A quadcopter's battery, 60 x 30 x 20 mm and 68 g, is strapped onto a smooth anodised plate and must not slide when the aircraft tumbles. This piece stays on the plate and gives the battery its grip. In mm from the strap's centre line, x sideways and y rearwards, the battery lies from y = -30 to 30, and the pilot may shift it up to 12 mm rearwards for balance. Screw heads 6.3 in diameter stand 0.4 proud of the plate at (±14.5, ±22.5) and must not touch the battery. Beneath the battery, the plate has three openings on the centre line, up to 8 wide, from y = -15 to -3.5, 6 to 18.5 and 28.5 to 38.2, which should stay open. A landing upside down presses with 24 N. Every gram counts, and 200 are made each year.

Grip and a little cushioning call for rubber, and chloroprene also stands up to weather. A sheet 2 mm thick holds the battery 1.6 mm above the screw heads.

The pad runs from y = -20 to 42.3. It supports the whole length of the battery when that is shifted fully back, and all but the front 10 mm when it is centred on the strap. It is at most 19.6 mm wide and stays inside the screw heads, whose inner edges are at x = 11.35. Its sides are hollowed twice, at the strap and near y = 25, which saves mass. Three windows repeat the openings in the plate.

It has one thickness and no features in height, so it is cut from sheet by water jet, and a changed outline costs no tool. It must not be laser-cut: burning chloroprene gives off hydrogen chloride, which is toxic and corrodes the machine. Adhesive holds it to the plate. The strap presses the battery onto it, so the bond sees mostly shear, spread over the whole face.

CAD program (CadQuery, mm):

```python
"""Grip pad."""

from math import acos, atan2, cos, hypot, radians, sin
import cadquery as cq

PAD_T = 2
PAD_OUTLINE = [(4.5, -15, 5), (25, 0, -18), (4, 13, 5.5), (11.5, 25, -5.5), (3.5, 36, 6.3)]
PAD_WINDOWS = [[(0, -13, 2), (0, -7.5, 4)], [(0, 10, 4), (0, 16, 2.5)], [(0, 32.5, 4), (0, 36, 2.2)]]


def flipped(circles):
    return [(-x, y, r) for x, y, r in reversed(circles)]


def both_sides(half):
    """The left half of an outline, completed across x = 0."""
    return [*half, *(c for c in flipped(half) if c[0])]


def belt(circles):
    """The outline of a belt of tangents and arcs that runs round the circles."""
    ahead = [*circles[1:], circles[0]]
    leave = [atan2(b[1] - a[1], b[0] - a[0]) - acos((a[2] - b[2]) / hypot(b[0] - a[0], b[1] - a[1])) for a, b in zip(circles, ahead)]
    on = lambda c, angle: (c[0] + c[2] * cos(angle), c[1] + c[2] * sin(angle))
    outline = cq.Workplane("XY").moveTo(*on(circles[0], leave[-1]))
    for k, (here, there) in enumerate(zip(circles, ahead)):
        meet = leave[k - 1]
        wrap = (leave[k] - meet) % radians(360) - radians(360) * (here[2] < 0)
        outline = outline.threePointArc(on(here, meet + wrap / 2), on(here, leave[k]))
        outline = outline.lineTo(*on(there, leave[k]))
    return outline.close()


pad = belt(both_sides(PAD_OUTLINE)).extrude(PAD_T)
for window in PAD_WINDOWS:
    pad = pad.cut(belt(window).extrude(PAD_T))

result = pad
```
